The last gear in a hand-turned height adjuster drives a lifting screw. Please design it; we build 30,000 machines a year with one in each.

Zero is the flat pad it runs on, 13 mm across. The screw's end stands up through the pad as a 5.6 mm square, 7 mm long. The driving gear has 24 teeth of module 2, 20° pressure angle and no profile shift. Its axis is 44 mm away, and its teeth reach from 0 to 7 mm. A fixed post above keeps the gear from climbing off its square; the post is 5 mm across, stands 17 mm from the gear's axis and ends at 7.6 mm.

It turns by hand through 2.5 turns at most, with up to 0.45 N m. The room is dry and closed. Nobody will grease it after assembly.

With 44 mm between axes and 24 teeth opposite, the gear has 20 teeth of module 2. It runs slowly and dry, so it is moulded in acetal, which slides well without grease.

The tooth force is 0.45 N m / 20 mm = 23 N. On a face 7 mm wide that gives about 5 MPa at the tooth's root, far below what acetal bears. The full 7 mm is kept for the square: the torque presses there with about 6 MPa near the corners. Its hole is 5.72 mm, so it drops on by hand.

A solid disc of this thickness would sink and pull the teeth out of round. A ring-shaped recess from above leaves a 2.5 mm web, and four 1.6 mm ribs tie rim to hub. The underside stays flat, to run on the pad. The gate is on it near the hub, so that the teeth fill evenly.

The model, in CadQuery:

```python
"""Lift gear. The pad that it runs on, zero in the brief, lies at z = 160.8."""

import math
import cadquery as cq

WALL = 2.5
MODULE = 2
LIFT_TEETH = 20
GEAR_Z = 160.8
GEAR_T = 7


def slope(degrees):
    return math.tan(math.radians(degrees))


def polar(radius, degrees):
    return radius * math.cos(math.radians(degrees)), radius * math.sin(math.radians(degrees))


def teeth(count, z0, z1):
    """A spur gear of 20 degrees pressure angle with a tooth on +x."""
    pitch, angle, backlash = MODULE * count / 2, math.radians(20), 0.15 * MODULE
    base, root, tip = pitch * math.cos(angle), pitch - 1.25 * MODULE, pitch + MODULE

    def involute(radius):
        turn = math.acos(min(base / radius, 1))
        return math.tan(turn) - turn

    def half(radius):
        return math.degrees((MODULE * math.pi / 2 - backlash / 2) / (2 * pitch) + involute(pitch) - involute(radius))

    radii = [root, (max(root, base) + pitch) / 2, pitch, (pitch + tip) / 2, tip]
    profile = cq.Workplane("XY", origin=(0, 0, z0)).moveTo(*polar(root, -half(root)))
    for k in range(count):
        middle = 360 * k / count
        rise = [polar(r, middle - half(r)) for r in radii]
        fall = [polar(r, middle + half(r)) for r in reversed(radii)]
        profile = (
            profile.spline(rise[1:], includeCurrent=True)
            .lineTo(*fall[0])
            .spline(fall[1:], includeCurrent=True)
            .threePointArc(polar(root, middle + 180 / count), polar(root, middle + 360 / count - half(root)))
        )
    return profile.close().extrude(z1 - z0)


def ring(inner, outer, z0, z1):
    """A groove or tube between two radii at z0, with draft toward z1."""
    lean = abs(z1 - z0) * slope(1)
    return (
        cq.Workplane("XZ")
        .polyline([(inner, z0), (outer, z0), (outer - lean, z1), (inner + lean, z1)])
        .close()
        .revolve(360, (0, 0, 0), (0, 1, 0))
    )


SQUARE = 5.6

top = GEAR_Z + GEAR_T

# two crossed ribs, 1.6 wide at top + 1 and wider toward the pad
spread = 2 * (GEAR_T + 1) * slope(1)
rib = (
    cq.Workplane("XY", origin=(0, 0, GEAR_Z))
    .rect(34 + spread, 1.6 + spread)
    .extrude(GEAR_T + 1, taper=1)
)
pockets = ring(6, 15.2, top, GEAR_Z + WALL).cut(rib).cut(rib.rotate((0, 0, 0), (0, 0, 1), 90))

bore = (
    cq.Workplane("XY", origin=(0, 0, GEAR_Z))
    .rect(SQUARE + 2 * 0.06, SQUARE + 2 * 0.06)
    .extrude(GEAR_T)
)

result = teeth(LIFT_TEETH, GEAR_Z, top).cut(pockets).cut(bore)
```
